Slotted optical switches on the side of a vertical axis tell its drive where the carriage is. This part rides on the carriage and interrupts their beams. Sideways distances are from the axis's middle, heights from its mounting face, lengths from the carriage's middle, positive away from the motor.

- Carriage: flat side 45 mm out, its lower edge at height 66 mm, with two M3 threads at height 72 mm, 10 mm apart.
- A notch in the carriage's cover leaves 18 mm either way and a height of 77 mm free. Grease nipples at ±13 mm must stay reachable.
- Switches: slots 5 mm wide, centred 66 mm out, open from height 39.2 to their tops at 48.2 mm.
- The edge toward the motor must trip at +5 mm, the other at +18 mm.
- It passes at 0.5 m/s and must never touch a switch.
- One per axis, 600 a year.

Stainless sheet of 1.21 mm, laser-cut and bent twice, needs no coating and blocks the beam. In a 5 mm slot it leaves 1.9 mm each side.

The tab on the carriage is 17 mm wide, so its edges at ±8.5 mm pass between the nipples, and it ends at 75.5 mm, under the notch. Below the carriage's edge the sheet steps outward at height 62 mm, then runs down in the middle of the slots.

The trip points put the blade off to one side, from +5 to +18 mm. It reaches down to 41 mm: 7.2 mm into the slot, and 1.8 mm above its floor. The wider neck that joins tab and blade stops at 49 mm, 0.8 mm above the switches, so only the blade's own edges can trip them. The two screw holes are 3.4 mm.

CAD program (build123d, mm):

```python
"""Z flag."""

import math
from dataclasses import dataclass
from functools import cache
from typing import NamedTuple
from build123d import *

W = Vector(1, 0, 0)
SIDES = (-1, 1)
DEPTH = 65                      # mounting face to the lips that the strip lies on
MOUNT_PITCH = 116
OVERTRAVEL = 6                  # from the end of the stroke to the buffer
DOWEL_SLOT = 0.6                # the second hole for a pair of dowels is so much longer than wide
LOCKNUT_AT = 56
LOCKNUT_L = 16
SPACER_L = 6
BEARING_W = 8
RETAINER_NOSE = 2.5
RETAINER_GAP = 0.4              # under its flange, so that its nose bears on the outer rings
BUFFER_L = 18
BUFFER_SEAT = 4
NUT_FLANGE_T = 10
BEARINGS_AT = LOCKNUT_AT + LOCKNUT_L + SPACER_L
RETAINER_AT = BEARINGS_AT + 2 * BEARING_W
CLAMP_W = 9
FLAG_SCREW_H, FLAG_SCREW_PITCH = 72, 10
END_CAP_L = 15
END_CAP_FLOOR = 3
IDLE_T = END_CAP_L - END_CAP_FLOOR
NIPPLE_U = 13
NUT_PORT = 10                   # the nut's oil hole, from the end of its body
SENSOR_OUT = 12
SENSOR_FIRST = 16
SENSOR_STEP = 28.5
TRIP = 2                        # a limit switch trips so far beyond the stroke
FLAG_T, FLAG_TAB, FLAG_TOP, FLAG_JOG, FLAG_BLADE, FLAG_NECK, FLAG_OVER = 1.21, 17, 75.5, 62, 56, 49, 15


class Guide(NamedTuple):
    """A profile rail and its block, to catalogue sizes."""
    rail_w: float
    rail_h: float
    pitch: float
    screw: int
    sink: float
    block_w: float
    block_l: float
    height: float
    gap: float
    holes: float
    thread: float
    port: float                 # for grease, on top of one end cap, from the block's middle


@dataclass(frozen=True)
class Module:
    name: str
    length: float               # of the base
    width: float
    upper: float                # width above the shoulders
    shoulder: float
    mount_w: float              # the line of the mounting holes in each shoulder
    hole_w: float               # and of the holes in its ends
    first_hole: float
    strip: float
    clamp_w: float              # the screws of the strip clamps
    stroke: float
    home: float                 # middle of the carriage at the motor end of its stroke
    pose: float
    block_t: float
    block_top: float
    housing: tuple              # width, top, length
    brake: bool
    pads: tuple                 # w of their holes, pitch, length, inner and outer w
    cap: tuple                  # half length, its flat part, half width and height at the ends
    cap_screws: tuple           # of the end cap
    flag: tuple                 # u of the ends of its blade; Z's is short and offset, so that its switches stand clear of the adapter's bolts
    sensor_h: float             # the face that the switches stand on
    # all that follows lies inside, but for the clips and the plug
    lead: float
    nut_l: float
    guide: Guide
    rail_w: float
    rail_seat: float
    rail_span: tuple
    cavity: tuple               # half widths below, above and between the lips; h of the knee
    magnet_w: float
    end_wall: float             # of the end cap
    saddle: tuple               # toward the motor, toward the idle end, half width, underside
    block_pitch: float
    table_screws: tuple         # w and u of each pair
    table_dowels: tuple
    guide_feed: tuple           # w and u of the grease's way from its inlet to the groove across the saddle
    nut_feed: tuple             # and from the other inlet to the middle line
    rollers: tuple              # u of the lifting and of the pressing roller, outer w of the horns
    housing_screws: tuple
    clips: tuple
    plug_u: float               # where the leads of the switches enter their plug

    @property
    def flange(self):
        """u of the motor's flange face."""
        return -self.block_t - self.housing[2]

    @property
    def boss_l(self):
        return self.flange + RETAINER_AT + RETAINER_NOSE - RETAINER_GAP

    @property
    def idle_boss_l(self):
        """It brings the idle-end buffer to where the nut's flange meets it."""
        return self.length - BUFFER_L + BUFFER_SEAT - (self.home + self.stroke + OVERTRAVEL + self.saddle[1] + NUT_FLANGE_T)

    @property
    def saddle_seat(self):
        return self.rail_seat + self.guide.height

    @property
    def blocks(self):
        middle = (self.saddle[1] - self.saddle[0]) / 2
        return [(s * self.rail_w, middle + k * self.block_pitch / 2) for s in SIDES for k in SIDES]

    @property
    def ports(self):
        """The blocks' grease ports face each other."""
        return [(w, u - math.copysign(self.guide.port, u)) for w, u in self.blocks]

    @property
    def nut_port(self):
        return self.saddle[1] + NUT_FLANGE_T - self.nut_l + NUT_PORT

    @property
    def mounts(self):
        return list(range(self.first_hole, self.length, MOUNT_PITCH))

    @property
    def clamps(self):
        """u of the two strip clamps: on the bearing block's boss where the block stands proud, else on its plate."""
        return (CLAMP_W / 2 + 0.5 if self.block_top > DEPTH else CLAMP_W / 2 + 0.5 - self.block_t, self.length + IDLE_T / 2)

    @property
    def sensor_rails(self):
        return (self.home - TRIP + self.flag[0] - SENSOR_FIRST, self.home + self.stroke + TRIP + self.flag[1] - SENSOR_FIRST)

    @property
    def sensors(self):
        """u of the motor-end limit, the home switch and the idle-end limit."""
        near, far = (u + SENSOR_FIRST for u in self.sensor_rails)
        return (near, near + SENSOR_STEP, far)


Z = Module("Z", length=452, width=108, upper=74, shoulder=40, mount_w=46, hole_w=46, first_hole=24, strip=62, clamp_w=18,
           stroke=250, home=101, pose=114, block_t=15, block_top=77, housing=(66, 75, 69), brake=True,
           pads=(38, 44, 19, 31.5, 45), cap=(81, 56, 42, 74.5), cap_screws=((27, 54), (37, 9)), flag=(5, 18), sensor_h=26,
           lead=10, nut_l=47, guide=Guide(12, 8, 25, 3, 4.5, 27, 45.4, 13, 3, 20, 3.5, 19), rail_w=18, rail_seat=7,
           rail_span=(20, 420), cavity=(36, 33, 25, 33), magnet_w=28.5, end_wall=3, saddle=(61, 54, 23.5, 17), block_pitch=54,
           table_screws=((17.5, -22), (17.5, 22)), table_dowels=((0, -27), (17.5, 13)),
           guide_feed=((-12, -NIPPLE_U), (0, -NIPPLE_U), (0, -3.5)), nut_feed=((-18, NIPPLE_U), (-4, 27)),
           rollers=(38, 74, 37.5), housing_screws=((26, 10), (26, 68)), clips=(215, 310), plug_u=48)
CLEARANCE = {3: 3.4, 4: 4.5, 5: 5.5, 6: 6.6, 8: 9}
POINT = 118


class Bore(NamedTuple):
    """One drilled hole, with what is done to it afterwards."""
    at: Vector
    along: Vector
    drill: float
    depth: float                # at full diameter
    through: bool = False
    tap: int = 0
    ream: float = 0
    finished: float = 0         # depth of the thread, or of the reamed part
    sink: float = 0
    sink_depth: float = 0
    cone: float = 0
    slot: Vector = None         # it is milled to a short slot that way, in place of reaming


def drilled(points, along, d, depth, through=True):
    return [Bore(Vector(p), along, d, depth, through) for p in points]


def turned(profile):
    """The solid that a profile of (radius, z) makes about Z."""
    with BuildPart() as body:
        with BuildSketch(Plane.XZ):
            with BuildLine():
                Polyline(*profile, close=True)
            make_face()
        revolve(axis=Axis.Z)
    return body.part


@cache
def hole_shape(drill, depth, through, tap, ream, finished, sink, sink_depth, cone):
    r, wide = drill / 2, (tap or ream or drill) / 2
    if sink:
        wall = [(sink / 2, 0), (sink / 2, sink_depth), (wide, sink_depth)]
    elif cone:
        wall = [(cone / 2, 0), (wide, cone / 2 - wide)]
    else:
        wall = [(wide + 0.3, 0), (wide, 0.3)] if ream else [(wide, 0)]
    wall += [(wide, finished), (r, finished), (r, depth)] if 0 < finished < depth else [(wide, depth)]
    return turned([(0, 0), *wall, (0, depth if through else depth + r / math.tan(math.radians(POINT / 2)))])


def hole_room(b):
    if b.slot is None:
        return Plane(b.at, z_dir=b.along).location * hole_shape(*b[2:-1])
    with BuildPart() as room:
        with BuildSketch():
            SlotCenterToCenter(DOWEL_SLOT, b.ream)
        extrude(amount=b.finished)
        add(hole_shape(*b._replace(ream=0, finished=0, cone=b.ream + 0.6)[2:-1]))
    return Plane(b.at, x_dir=b.slot, z_dir=b.along).location * room.part


def holes(*groups):
    """Cuts lists of Bore into the part that is being built."""
    add([hole_room(b) for group in groups for b in group], mode=Mode.SUBTRACT)


def outline(corners):
    """A face from its corners, (x, y) or (x, y, radius)."""
    with BuildSketch() as sketch:
        with BuildLine():
            Polyline(*[c[:2] for c in corners], close=True)
        make_face()
        for c in corners:
            if len(c) > 2:
                fillet(sketch.vertices().sort_by_distance((*c[:2], 0))[0], c[2])
    return sketch.sketch


def prism(corners, plane, amount, mode=Mode.ADD, taper=0):
    """Extrudes an outline from a plane, in the part that is being built."""
    extrude(plane * outline(corners), amount, dir=plane.z_dir, taper=taper, mode=mode)


def across(u):
    """The plane of sections, (w, h)."""
    return Plane.XY.offset(u)


def flag_planes(m):
    """w of the face that lies on the table, and of the blade's inner face."""
    return -m.pads[4], FLAG_T / 2 - m.width / 2 - SENSOR_OUT


def flag_side(m):
    """The flag seen from the side, as (h, u, radius): the tab on the table, and the blade that passes through the switches."""
    tab, (start, end), low = FLAG_TAB / 2, m.flag, m.sensor_h + FLAG_OVER
    neck = FLAG_BLADE if start < -tab else FLAG_NECK
    return [(low, start, 1), (neck, start, 1), (neck, -tab, 1), (FLAG_TOP, -tab, 2), (FLAG_TOP, tab, 2), (FLAG_BLADE, tab, 1), (FLAG_BLADE, end, 1), (low, end, 1)]


m = Z

(root, blade), t, side = flag_planes(m), FLAG_T, flag_side(m)
low, reach = side[0][0], m.flag[1]
with BuildPart() as part:
    prism([(root, FLAG_TOP), (root, FLAG_JOG - t, 2 * t), (blade, FLAG_JOG - t, t), (blade, low), (blade - t, low), (blade - t, FLAG_JOG, 2 * t),
           (root - t, FLAG_JOG, t), (root - t, FLAG_TOP)], across(-reach), 2 * reach)
    prism(side, Plane.YZ, -m.width, Mode.INTERSECT)
    holes(drilled([(root, FLAG_SCREW_H, s * FLAG_SCREW_PITCH / 2) for s in SIDES], -W, CLEARANCE[3], t))

result = part.part
```
